The welding wire on our robot sits in a round case, and this is its lid. It keeps dust off the wire and comes off whenever the spool is changed. Datum: spool axis, at the case's rim, z outward.

The rim is a circle of 178 mm radius. On one side a spout reaches to x = 196, between y = −175 and −56. On top a flat lobe, 84 mm wide, reaches to y = 181. Plates on the case overlap the lid on the ends of both, 34 mm deep at the spout and 26 mm at the lobe.

The spool is 300 mm across and ends at z = 53. Its hub, 72 mm across, turns and ends at z = 62. The fixed spindle on the axis ends at z = 64.6 with an M6 thread. Wire runs off the spool into the spout.

No load but its own weight and handling. 400 a year.

For a shallow shell some 370 mm across, at 400 a year, vacuum forming fits well: one mould, ABS sheet, then trimming and drilling in a jig. The wall is 3.4 mm and all sides have 4° of draft.

One M6 screw in the spindle's end holds the lid, so it comes off with one key and needs no hinge. The centre of the face lies inside at z = 64.6, flat on the spindle, and clears the turning hub by 2.6 mm. The edge stops 0.4 mm short of the case's rim, so the screw pulls the lid against the spindle and not against the rim.

A flat disc of this size would drum and sag. Four round ribs, 2 mm high, stiffen it. Half of the spout, 47.5 mm deep, and half of the top lobe, 30 mm deep, are formed in. Under the case's two plates they keep the lid from turning on its single screw.

The face has a single hole, 6.6 mm on the axis, and the lid's screw closes it. The back of the case has two more, 38 mm to either side of the axis, for the screws that hold it to its bracket. In the lid such a pair would hold nothing and stand open to dust, so it is left out.

The part in build123d (millimetres):

```python
"""Spool lid."""

import math
from collections import namedtuple
from build123d import *

STOCK = 3
LEAD_IN = 0.5
CLEAR = {3: 3.4, 4: 4.5, 5: 5.5, 6: 6.6, 8: 9, 10: 11, 12: 13.5, 16: 18}
CUT = Mode.SUBTRACT
Facing = namedtuple("Facing", "side level u0 u1 v0 v1 wall", defaults=("v0",))  # open on all sides but the wall's
Pocket = namedtuple("Pocket", "side top level u0 u1 v0 v1 r", defaults=(10.5,))
Bore = namedtuple("Bore", "side top level d at fit", defaults=((0, 0), False))
Groove = namedtuple("Groove", "side top level d at", defaults=((0, 0),))  # in a bore
Holes = namedtuple("Holes", "side top spots d depth kind through pitch", defaults=("drill", True, 0))


def point(side, level, u=0, v=0):
    return Vector({"X": (level, u, v), "Y": (u, level, v), "Z": (u, v, level)}[side[-1]])


def sign(side):
    return -1 if side[0] == "-" else 1


def seat(side, level, u=0, v=0, turn=0):
    """A place on a face: z looks out of the face, x runs along u."""
    return Plane(point(side, level, u, v), point(side, 0, 1, 0), point(side, sign(side))).location * Rot(0, 0, turn)


def oblong(u0, u1, v0, v1, r=0):
    return [(u0, v0, r), (u1, v0, r), (u1, v1, r), (u0, v1, r)]


def corner_ways(corners):
    """Each corner with its radius, and the ways in and out of it."""
    spots = [Vector(c[0], c[1]) for c in corners]
    for k, c in enumerate(corners):
        yield spots[k], c[2] if len(c) > 2 else 0, (spots[k] - spots[k - 1]).normalized(), (spots[(k + 1) % len(spots)] - spots[k]).normalized()


def inset(corners, wall):
    """An anticlockwise outline, moved in by a wall."""
    moved = []
    for p, r, a, b in corner_ways(corners):
        q = p + Vector(-a.Y - b.Y, a.X + b.X) * (wall / (1 + a.dot(b)))
        moved.append((q.X, q.Y, r and max(r - math.copysign(wall, a.cross(b).Z), 1)))
    return moved


def outline(plane, corners):
    """The sketch of a polygon (u, v) or (u, v, corner radius)."""
    turns = []
    for p, r, a, b in corner_ways(corners):
        half = math.radians(a.get_angle(b)) / 2
        middle = p + (b - a).normalized() * (r / math.cos(half) - r) if r else p
        turns.append((p - a * r * math.tan(half), middle, p + b * r * math.tan(half)))
    with BuildSketch(plane) as sketch:
        with BuildLine():
            for before, turn in zip(turns[-1:] + turns, turns):
                if (turn[0] - before[2]).length > 1e-6:
                    Line(before[2], turn[0])
                if (turn[2] - turn[0]).length > 1e-6:
                    ThreePointArc(*turn)
        make_face()
    return sketch.sketch


def slab(axis, corners, start, end, draft=0, mode=Mode.ADD):
    """An outline extruded along an axis from one level to another."""
    way = point(axis, math.copysign(1, end - start))
    face = outline(Plane(point(axis, start), point(axis, 0, 1, 0), point(axis, -1 if axis == "Y" else 1)), corners).face()
    extrude(face if face.normal_at().dot(way) > 0 else -face, abs(end - start), taper=draft, mode=mode)


def spun(axis, corners, at=(0, 0), mode=Mode.ADD):
    """A section (radius, level) revolved about an axis."""
    centre, across, along = point(axis, 0, *at), point(axis, 0, 1, 0), point(axis, 1)
    revolve(outline(Plane(centre, across, across.cross(along)), corners), Axis(centre, along), mode=mode)


def rod(axis, d, start, end, at=(0, 0), draft=0, mode=Mode.ADD):
    tip = d / 2 - abs(end - start) * math.tan(math.radians(draft))
    spun(axis, [(0, start), (d / 2, start), (tip, end), (0, end)], at, mode)


def hole_section(h):
    """Half the section of one hole, down from its mouth."""
    r = h.d / 2
    if h.kind == "sunk":
        return [(0, 0), (r, 0), (r, -h.depth), (0, -h.depth - 0.6 * r)]
    if h.through or h.kind == "flat":
        return [(0, 0), (r, 0), (r, -h.depth), (0, -h.depth)]
    if h.kind == "drill":
        return [(0, 0), (r, 0), (r, -h.depth), (0, -h.depth - r * math.tan(math.radians(20)))]
    core, deep = (r - h.pitch / 2, h.depth + 2.5 * h.pitch) if h.kind == "tap" else (r - 0.1, h.depth + 1)
    return [(0, 0), (r, 0), (r, -h.depth), (core, -h.depth), (core, -deep), (0, -deep - core * math.tan(math.radians(20)))]


def machine(cuts):
    """Cuts faces, pockets, bores and holes into the part that is being built."""
    for c in cuts:
        axis, out = c.side[-1], sign(c.side)
        if isinstance(c, Facing):
            slab(axis, oblong(c.u0, c.u1, c.v0, c.v1), c.level, c.level + out * 3 * STOCK, mode=CUT)
        elif isinstance(c, Pocket):
            slab(axis, oblong(c.u0, c.u1, c.v0, c.v1, c.r), c.level, c.top, mode=CUT)
        elif isinstance(c, Groove):
            rod(axis, c.d, c.top, c.level, c.at, mode=CUT)
        elif isinstance(c, Bore):
            mouth = [(c.d / 2, c.top - out * LEAD_IN), (c.d / 2 + LEAD_IN, c.top)] if c.fit else [(c.d / 2, c.top)]
            spun(axis, [(0, c.level), (c.d / 2, c.level), *mouth, (0, c.top)], c.at, CUT)
        else:
            hole = revolve(outline(Plane.XZ, hole_section(c)), Axis.Z, mode=Mode.PRIVATE)
            with Locations(*[seat(c.side, c.top, *spot) for spot in c.spots]):
                add(hole, mode=CUT)


SHELL_DEPTH = 70
SHELL_RADIUS = 178
SHELL_WALL = 3.4
SHELL_DRAFT = 4
SPOUT_END = 196
LATCH_FACE = 181
SHELL_RIBS = (58, 88, 114, 141)
SPOUT = [(0, -175, 14), (SPOUT_END, -175, 14), (SPOUT_END, -56, 14), (120, -10, 14), (0, -10, 14)]
LID_CUTS = [Holes("+Z", SHELL_DEPTH, [(0, 0)], CLEAR[6], 6)]  # the screw closes it; any other hole would let dust in


def spool_shell_body(hand, wall=0, skirt=0):
    """The lid (hand 1) or the case (hand -1) as a solid: a dish, ribbed on the lid only, with half a spout and a flat for the latch."""
    top, slope = SHELL_DEPTH - wall, math.tan(math.radians(SHELL_DRAFT))
    face = top - 2 * (hand > 0)
    foot, crest = 6 - wall / 4, 2 - wall / 4
    ribs = [(r + out, level) for r in SHELL_RIBS[::-1] for out, level in ((foot, face), (crest, top), (-crest, top), (-foot, face))] if hand > 0 else []
    rim = SHELL_RADIUS - wall
    with BuildPart() as body:
        spun("Z", [(c[0], hand * c[1], *c[2:]) for c in [(0, -skirt), (rim + skirt * slope, -skirt), (rim - face * slope, face, 16 - wall), *ribs, (0, face)]])
        for corners, depth in ((SPOUT, 47.5), (oblong(-42, 42, 120, LATCH_FACE, 12), 30)):
            with BuildPart() as lobe:
                slab("Z", inset(corners, wall - skirt * slope), -hand * skirt, hand * (depth - wall), SHELL_DRAFT)
                fillet(lobe.edges().group_by(Axis.Z)[-(hand > 0)], 8 - wall)
    return body.part


with BuildPart() as lid:
    add(spool_shell_body(1, skirt=-0.4))
    add(spool_shell_body(1, SHELL_WALL), mode=CUT)
    machine(LID_CUTS)

result = lid.part
```
